Customers bolt their dial to this flange, the top of an indexer's turning table. Heights are from the machine bed, angles from the x axis.

- Dial: seats at 185 mm on a 120 mm pilot; eight M8 on Ø150 from 0°, Ø10 dowels at −22.5° and 157.5°.
- Turret below: Ø150 face at 150 mm, Ø90 spigot 5 mm high; on Ø132, M8 screws from below at 45°, 90°, 135° and opposite, Ø8 dowels at 0° and 180°, which the turret takes in radial slots.
- Upper bearing: outer ring Ø100 × 16, resting at 160 mm. No oil reaches it.
- Housing: top at 167 mm, holding a 160 × 180 × 12 seal from 152 to 164 mm.
- Fixed centre cap: Ø85, top at 200 mm, sealed by an 85 × 105 × 12 seal.

It carries 150 N·m and 7 kN downward. Stops must repeat within ±0.05 mm at 250 mm radius. 600 a year.

Dial, bearing and two seals all share one axis, so I turn the flange from C45 as a single piece. The seal track, dial pilot and dial face are ground. No grinding wheel can reach into a sharp corner between pilot and dial face, so a DIN 509 F 0.6 × 0.3 relief, 2.5 mm wide, runs round the pilot's foot. It undercuts the pilot by 0.3 mm and the face by 0.2 mm.

The disc is Ø190 and runs 0.5 mm above the housing. It overlaps the Ø180 seal by 5 mm all round and shields it from chips. Below it a Ø160 track runs in that seal. Above, the Ø120 hub is both the dial's pilot and the housing of the inner seal. It ends at 199 mm, 1 mm below the fixed cap, so stationary tooling can't touch it.

The turret's spigot centres the flange and the two Ø8 dowels set its angle. Even without friction under the screws, each dowel would carry only 150 / 0.132 = 1136 N, or 23 MPa in shear.

Since oil doesn't reach the upper bearing, a grease nipple is sunk flush in the rim. A 5 mm hole leads from it to just above the bearing's outer ring.

The model, in FreeCAD:

```python
"""Output flange; z = 0 is its face on the turret, 150 mm above the machine bed."""

import math
import FreeCAD as App
import Part
from FreeCAD import Vector

N7 = 0.025  # under size: bore that grips a bearing's outer ring
PITCH = {2.5: 0.45, 3: 0.5, 4: 0.7, 5: 0.8, 6: 1, 8: 1.25, 10: 1.5, 16: 1.5}  # ISO 261; M16 is fine
TAP_DRILL = {2.5: 2.05, 3: 2.5, 4: 3.3, 5: 4.2, 6: 5, 8: 6.8, 10: 8.5, 16: 14.5}
RELIEF_R, RELIEF_RAMP = 0.6, 15  # DIN 509 E at a ground shoulder: radius, and angle of the run-out
RELIEF = (2.5, 0.3, RELIEF_R)
FACE_RELIEF = (2.1, 0.2, 8)  # DIN 509 F undercuts a ground face too: reach from the relief's floor, depth, and angle of the run-out
DOWEL = (8, 20)
TABLE_BEARING = (70, 100, 20)  # ISO 355 32914
HUB_SEAL = (85, 105, 12)  # DIN 3760
TABLE_SEAL = (160, 180, 12)
TOOLING_THREAD = (8, 12)
FLANGE_D, FLANGE_BOTTOM, FLANGE_TOP, HUB_D, HUB_TOP = 190, 167.5, 185, 120, 199
DIAL_CIRCLE, DIAL_DOWEL, DIAL_DOWEL_ANGLE = 150, (10, 12), -22.5
NIPPLE_THREAD, NIPPLE_HEAD = (6, 5.5), (7, 3.5)  # DIN 3405 A: M6 and its length; across flats and high
NIPPLE_ANGLE, NIPPLE_Z, NIPPLE_SPOT, NIPPLE_TAP = 112.5, 178, (11, NIPPLE_HEAD[1]), 9  # it lies flush and greases the upper table bearing
UPPER_CONE_Z = 180
UPPER_CUP_Z = UPPER_CONE_Z - TABLE_BEARING[2]
TURRET_NECK = 90
COLLAR_TOP = 150
COLLAR_CIRCLE = 132
COLLAR_SCREWS, COLLAR_DOWELS, COLLAR_THREAD = (45, 90, 135, 225, 270, 315), (0, 180), (8, 15)


def spaced(angles):
    """A list of angles, or a count of them evenly spaced from +x."""
    return [360 * k / angles for k in range(angles)] if isinstance(angles, int) else angles


def turn(angle):
    """A turn about the z axis."""
    return App.Placement(Vector(), App.Rotation(Vector(0, 0, 1), angle))


def on_circle(d, angles, z=0, down=False):
    """Places on a hole circle."""
    place = App.Placement(Vector(d / 2, 0, z), App.Rotation(Vector(1, 0, 0), 180 if down else 0))
    return [turn(a) * place for a in spaced(angles)]


def radial(r, angle, z):
    """A place that looks outward from the z axis."""
    return turn(angle) * App.Placement(Vector(r, 0, z), App.Rotation(Vector(0, 1, 0), 90))


def half_section(*corners, zero=0):
    """Outline of a turned piece: (diameter, station), with a third size for a chamfer or, if negative, a radius.

    Corners with a third size are square.
    """
    points = [Vector(c[0] / 2, 0, c[1] - zero) for c in corners]
    edges, ends = [], []
    for k, (corner, p) in enumerate(zip(corners, points)):
        if len(corner) < 3:
            ends.append((p, p))
            continue
        size = abs(corner[2])
        a = p + (points[k - 1] - p).normalize() * size
        b = p + (points[(k + 1) % len(points)] - p).normalize() * size
        if corner[2] > 0:
            edges.append(Part.LineSegment(a, b).toShape())
        else:
            centre = a + b - p
            middle = centre + (p - centre).normalize() * size
            edges.append(Part.Arc(a, middle, b).toShape())
        ends.append((a, b))
    for (_, start), (end, _) in zip(ends, ends[1:] + ends[:1]):
        edges.append(Part.LineSegment(start, end).toShape())
    return Part.Face(Part.Wire(Part.sortEdges(edges)[0]))


def relief(d, shoulder, side, size=RELIEF):
    """Corners of the grinding relief of a seat that lies to this side of its shoulder."""
    width, depth, radius = size
    floor, flat = d - 2 * depth, width - depth / math.tan(math.radians(RELIEF_RAMP))
    return [(floor, shoulder, -radius), (floor, shoulder + side * flat), (d, shoulder + side * width)][::side]


def face_relief(d, face):
    """Corners of the grinding relief between a ground face and the ground pilot that stands on it."""
    (width, depth, radius), (reach, sunk, ramp) = RELIEF, FACE_RELIEF
    floor, flat = d - 2 * depth, reach - sunk / math.tan(math.radians(ramp))
    return [(floor + 2 * reach, face), (floor + 2 * flat, face - sunk), *relief(d, face - sunk, 1, (width + sunk, depth, radius))]


def blind_hole(d, depth, drill, drill_depth):
    """A tapped or reamed hole down from z = 0, with its pilot hole and drill point."""
    section = half_section((0, 0), (d, 0), (d, -depth), (drill, -depth), (drill, -drill_depth), (0, -drill_depth - 0.18 * drill))
    return section.revolve(Vector(), Vector(0, 0, 1), 360)


def cut_at(shape, places, tool):
    """The shape less the tool at each place."""
    return shape.cut([tool.transformed(place.toMatrix()) for place in places])


def tap(shape, places, d, depth):
    return cut_at(shape, places, blind_hole(d, depth, TAP_DRILL[d], depth + 2 * PITCH[d]))


def ream(shape, places, d, depth):
    return cut_at(shape, places, blind_hole(d, depth, d - 0.2, depth + 1))


def drill(shape, places, d, depth):
    return cut_at(shape, places, Part.makeCylinder(d / 2, depth, Vector(0, 0, -depth)))


DIAL_HOLES = on_circle(DIAL_CIRCLE, 8, FLANGE_TOP - COLLAR_TOP)
DIAL_DOWEL_HOLES = on_circle(DIAL_CIRCLE, (DIAL_DOWEL_ANGLE, DIAL_DOWEL_ANGLE + 180), FLANGE_TOP - COLLAR_TOP)
NIPPLE_MOUTH = radial(FLANGE_D / 2, NIPPLE_ANGLE, NIPPLE_Z - COLLAR_TOP)
NIPPLE_SEAT = NIPPLE_MOUTH * App.Placement(Vector(0, 0, -NIPPLE_SPOT[1]), App.Rotation())
GREASE_WAY = (FLANGE_D - TABLE_BEARING[1]) / 2

seal_floor, cup_seat = HUB_TOP - HUB_SEAL[2], TABLE_BEARING[1] - N7
flange = half_section(
    (TURRET_NECK, COLLAR_TOP, 1), (TABLE_SEAL[0], COLLAR_TOP, 2), *relief(TABLE_SEAL[0], FLANGE_BOTTOM, -1), (FLANGE_D, FLANGE_BOTTOM),
    (FLANGE_D, FLANGE_TOP, 1), *face_relief(HUB_D, FLANGE_TOP), (HUB_D, HUB_TOP, 1), (HUB_SEAL[1], HUB_TOP, 0.7), (HUB_SEAL[1], seal_floor),
    (cup_seat, seal_floor, 0.5), (cup_seat, UPPER_CUP_Z), (TURRET_NECK, UPPER_CUP_Z), zero=COLLAR_TOP).revolve(Vector(), Vector(0, 0, 1), 360)
flange = tap(flange, DIAL_HOLES, *TOOLING_THREAD)
flange = ream(flange, DIAL_DOWEL_HOLES, *DIAL_DOWEL)
flange = tap(flange, on_circle(COLLAR_CIRCLE, COLLAR_SCREWS, down=True), *COLLAR_THREAD)
flange = ream(flange, on_circle(COLLAR_CIRCLE, COLLAR_DOWELS, down=True), DOWEL[0], DOWEL[1] / 2)
flange = drill(flange, [NIPPLE_MOUTH], *NIPPLE_SPOT)
flange = drill(flange, [NIPPLE_SEAT], NIPPLE_THREAD[0], NIPPLE_TAP)  # M6
flange = drill(flange, [NIPPLE_SEAT], TAP_DRILL[NIPPLE_THREAD[0]], GREASE_WAY)  # grease enters above the bearing's rollers and leaves below them

result = flange
Part.show(result)
```
